- Holds two lamps and two infrared domes in a robot's front wall, and ties that wall to the side walls.
- Datum: front wall's outer face, middle of its lower edge; y left, z up, depths inward.
- Lamps at y ±17.5, z 75, rear of flange at depth 3. Domes at y ±18.5, z 86.8, rear of flange at depth 10. All flanges are 5.8 across; wires leave to the rear and are already soldered on.
- Posts for 2.2 mm tapping screws end at depth 10, y ±23.8, z 78.
- Side walls, inner faces at y ±27.5, have clasps from y ±24.5 outward: one face at depth 9.9, z 86 to 94, and one above at z 92.6.
- A servo fills y ±10 up to z 81.3; its screws reach depth 7.5 at z 85.5.
- Load: 4.7 N through the clasps if the robot is lifted by its face.
- 3,000 a year.

One piece can press on all four flanges, since they share two depths. A plate 1.6 mm thick lies at depth 10 against the domes. Two sleeves, 7 mm across and 7 mm long, reach forward to the lamps. Their 4.8 mm bores are narrower than the flanges, so they bear on the rims.

The wires are already soldered, so they can't be threaded through holes. The sleeves are slit 1.6 mm wide, and the domes' legs stand in upright slots.

The plate is an arch: two flanks outside y ±12.5, joined by a bridge at z 84.5 to 92.5. That clears the servo by 2.5 mm at the sides and 3.2 mm above. Its ends reach y ±27.3 and lie behind and below the clasps with 0.1 mm of play, so the side walls hold the face. Two tapping screws fix it. It is moulded in ABS, because the sleeves and slits then need no further work.

The model, in CadQuery:

```python
"""Lamp keeper. Holds the flanges of both lamps and both lenses against the front panel; their wires slip in by the slots.
Its ends lie behind the side panels' clasps.
Here x is left, y is up, counted from 158.5 below the front wall's lower edge, and z is forward from depth 10"""

import math

import cadquery as cq

RIGHT, LEFT = -1, 1
SIDES = (RIGHT, LEFT)
WALL = 2
PLATE_CORNER = 1.5
EYE_Y = 18.5
EYE_Z = 245.3
LENS_SEAT = 9
LAMP_Y, LAMP_Z, LAMP_D = 17.5, 233.5, 5
KEEPER_T = 1.6
KEEPER_Y = (12.5, 27.3)
KEEPER_Z = (229, 243, 251)
KEEPER_SCREWS, KEEPER_HOLE, KEEPER_SLOT, SLEEVE_D = [(s * 23.8, 236.5) for s in SIDES], 4.8, 1.6, 7
BOARD_HOLE = 2.4

(inner, outer), (low, bridge, high) = KEEPER_Y, KEEPER_Z
keeper = (
    cq.Workplane("XY")
    .polyline([(inner, bridge), (inner, low), (outer, low), (outer, high), (0, high), (0, bridge)])
    .close()
    .extrude(-KEEPER_T)
    .edges("|Z and (not <X)")
    .fillet(PLATE_CORNER)
    .mirror("YZ", union=True)
)
keeper = (
    keeper.pushPoints([(s * LAMP_Y, LAMP_Z) for s in SIDES])
    .circle(KEEPER_HOLE / 2)
    .cutThruAll()
    .pushPoints([(s * LAMP_Y, LAMP_Z - SLEEVE_D / 2) for s in SIDES])
    .rect(KEEPER_SLOT, SLEEVE_D)
    .cutThruAll()
    .pushPoints([(s * EYE_Y, EYE_Z + SLEEVE_D - LAMP_D / 2 - 0.3) for s in SIDES])  # the lenses' legs stand in these
    .slot2D(2 * SLEEVE_D, KEEPER_SLOT, 90)
    .cutThruAll()
    .pushPoints(KEEPER_SCREWS)
    .circle(BOARD_HOLE / 2)
    .cutThruAll()
)

# each sleeve is a ring, open below where the slot runs out
half_slot = KEEPER_SLOT / 2
outer_end = -math.sqrt((SLEEVE_D / 2) ** 2 - half_slot**2)
inner_end = -math.sqrt((KEEPER_HOLE / 2) ** 2 - half_slot**2)
sleeve = (
    cq.Workplane("XY")
    .moveTo(half_slot, outer_end)
    .threePointArc((0, SLEEVE_D / 2), (-half_slot, outer_end))
    .lineTo(-half_slot, inner_end)
    .threePointArc((0, KEEPER_HOLE / 2), (half_slot, inner_end))
    .close()
    .extrude(LENS_SEAT - WALL, taper=0.6)
)
for s in SIDES:
    keeper = keeper.union(sleeve.translate((s * LAMP_Y, LAMP_Z, 0)))

result = keeper
```
